The cable box on a robot's turret needs a cover that keeps out oil mist and dust. Service staff take it off to reach the plugs inside. The datum is the turret's vertical axis, with x forward.

- The box's rim is flat. Its sides are at y = −175 and y = 118, its back is an arc of 283 mm radius about (50, 0), and its corners have a radius of 14 mm. It ends at x = −22; in front of that the box has a cast roof.
- M5 threads at (−32, −166), (−100, −166), (−164, −166), (−213, −75), (−223, 20), (−194, 108), (−110, 109) and (−32, 109).
- A motor 165 mm across its corners stands on the axis, in a well of 90 mm radius with an 8 mm wall. It rises past the cover and must lift out with the cover in place. On its way up it moves 6.5 mm back, to pass the robot's shoulder above it.
- A rubber gasket, squeezed to 0.8 mm, lies between.
- An earth wire with an M4 lug reaches (−112, −66) from below.
- 3,000 a year.

A flat rim needs only a flat plate, so I cut this from 3 mm DC01 sheet on the laser, with no bends. It is then tumbled to take off the burrs, and painted.

The outline stays 1 mm inside the box's edge, so that it never overhangs. Toward the motor it has a notch of 90 mm radius, open at the front. That leaves 7.5 mm round the motor's corners where it stands, and 2.3 mm at the rear ones when it has moved back to lift out. The notch must therefore not be made smaller. Being open, it also means that the lid can be lifted a little and drawn off backward past the motor.

Eight 5.5 mm holes match the threads. The widest step between neighbours round the outside is 103 mm. Along the well's wall there are no screws, so the sheet's stiffness alone presses the gasket there. That is the seal's weakest stretch, and a spray test should look at it first.

The earth screw has its own M4 thread through the sheet, kept bare of paint.

The model, in build123d:

```python
"""Turret lid."""

import math
from collections import namedtuple
from build123d import *

LEAD_IN, RING_LEAD_IN = 0.5, 2.5  # chamfer at a seat's mouth; depth of the 30 degree one where an O-ring enters
PITCH = {3: 0.5, 4: 0.7, 5: 0.8, 6: 1, 8: 1.25, 10: 1.5, 12: 1.75, 20: 2.5}
TAP_DRILL = {3: 2.5, 4: 3.3, 5: 4.2, 6: 5, 8: 6.8, 10: 8.5, 12: 10.2, 20: 17.5}
CLEARANCE = {3: 3.4, 4: 4.5, 5: 5.5, 6: 6.6, 8: 9, 10: 11}
SHEET = 3
WELL_R = 90
TRAY_NEAR = -175
TRAY_FAR = 118
TRAY_BACK = -233
TRAY_R = 283
TRAY_LID_X = -22
TRAY_SCREWS = [(-32, -166), (-100, -166), (-164, -166), (-213, -75), (-223, 20), (-194, 108), (-110, 109), (-32, 109)]
LID_EARTH = (-112, -66)
WAYS = {"+X": (1, 0, 0), "-X": (-1, 0, 0), "+Y": (0, 1, 0), "-Y": (0, -1, 0), "+Z": (0, 0, 1), "-Z": (0, 0, -1)}


def at(x, y, z, out="+Z"):
    """A place on a face; its z points out of the metal."""
    return Location(Plane((x, y, z), {"+X": (0, 1, 0), "-X": (0, -1, 0)}.get(out, (1, 0, 0)), WAYS[out]))


Seat = namedtuple("Seat", "place d rise free mouth sealed", defaults=(0, 0, False))
BackFace = namedtuple("BackFace", "place d rise bore")
Flat = namedtuple("Flat", "place length width rise radius", defaults=(0,))
Holes = namedtuple("Holes", "places d depth kind rise fine spare", defaults=("drill", 0, 0, 0))


def pitch_of(holes):
    return holes.fine or PITCH[holes.d]


def drill_size(holes):
    if "tap" in holes.kind:
        return holes.d - holes.fine if holes.fine else TAP_DRILL[holes.d]
    return round(holes.d - 0.2, 1) if "ream" in holes.kind else holes.d


def drilled_depth(holes):
    return holes.depth + ((holes.spare or 3 * pitch_of(holes)) if holes.kind == "tap" else 1.5 * (holes.kind == "ream"))


def lead_in(seat):
    """How wide and how deep a seat's chamfer is."""
    return (RING_LEAD_IN * math.tan(math.radians(30)), RING_LEAD_IN) if seat.sealed else (LEAD_IN, LEAD_IN)


def cutter(feature):
    """What a feature takes away, standing on the origin."""
    if isinstance(feature, Flat):
        with BuildPart() as flat:
            with BuildSketch():
                RectangleRounded(feature.length, feature.width, feature.radius) if feature.radius else Rectangle(feature.length, feature.width)
            extrude(amount=feature.rise)
        return flat.part
    r = feature.d / 2
    if isinstance(feature, BackFace):
        return tube(0, feature.d, 0, feature.rise)
    if isinstance(feature, Seat):
        wide, deep = lead_in(feature)
        lead = [(r, feature.mouth - deep), (r + wide, feature.mouth), (r + wide, feature.rise)] if feature.mouth else [(r, feature.rise)]
        return revolved([(0, 0), (r, 0), *lead, (0, feature.rise)])
    core = drill_size(feature) / 2 if feature.kind in ("tap", "ream") else 0
    tip = [(0, -drilled_depth(feature)), (core, -drilled_depth(feature)), (core, -feature.depth)] if core else [(0, -feature.depth)]
    return revolved([*tip, (r, -feature.depth), (r, feature.rise), (0, feature.rise)])


def machine(features):
    """Cuts seats, flats and holes from the part that is being built."""
    for feature in features:
        tool = cutter(feature)
        add([place * tool for place in (feature.places if isinstance(feature, Holes) else [feature.place])], mode=Mode.SUBTRACT)


def revolved(points):
    """A solid about z from (radius, z) corners."""
    points = [p for k, p in enumerate(points) if p != points[k - 1]]
    with BuildPart() as solid:
        with BuildSketch(Plane.XZ):
            with BuildLine():
                Polyline(*points, close=True)
            make_face()
        revolve(axis=Axis.Z)
    return solid.part


def tube(bore, od, z0, z1):
    return revolved([(bore / 2, z0), (od / 2, z0), (od / 2, z1), (bore / 2, z1)])


def tray_plan(inset, front):
    """The cable box from above."""
    with BuildSketch() as plan:
        with Locations((TRAY_BACK + TRAY_R, 0)):
            Circle(TRAY_R - inset)
        with Locations((front, (TRAY_NEAR + TRAY_FAR) / 2)):
            Rectangle(TRAY_R + 50, TRAY_FAR - TRAY_NEAR - 2 * inset, align=(Align.MAX, Align.CENTER), mode=Mode.INTERSECT)
        fillet(plan.vertices(), max(14 - inset, 6))
    return plan.sketch


def pierce(points, d):
    """Round holes in the sketch that is being drawn."""
    add([Pos(*point) * Face(Wire.make_circle(d / 2)) for point in points], mode=Mode.SUBTRACT)


LID_CUTS = [Holes([at(*LID_EARTH, SHEET)], 4, SHEET, "tap through")]


def turret_lid_flat():
    with BuildSketch() as flat:
        add(tray_plan(1, TRAY_LID_X - 1))
        Circle(WELL_R, mode=Mode.SUBTRACT)
        pierce(TRAY_SCREWS, CLEARANCE[5])
    return flat.sketch


with BuildPart() as lid:
    extrude(turret_lid_flat(), amount=SHEET)
    machine(LID_CUTS)

result = lid.part
```
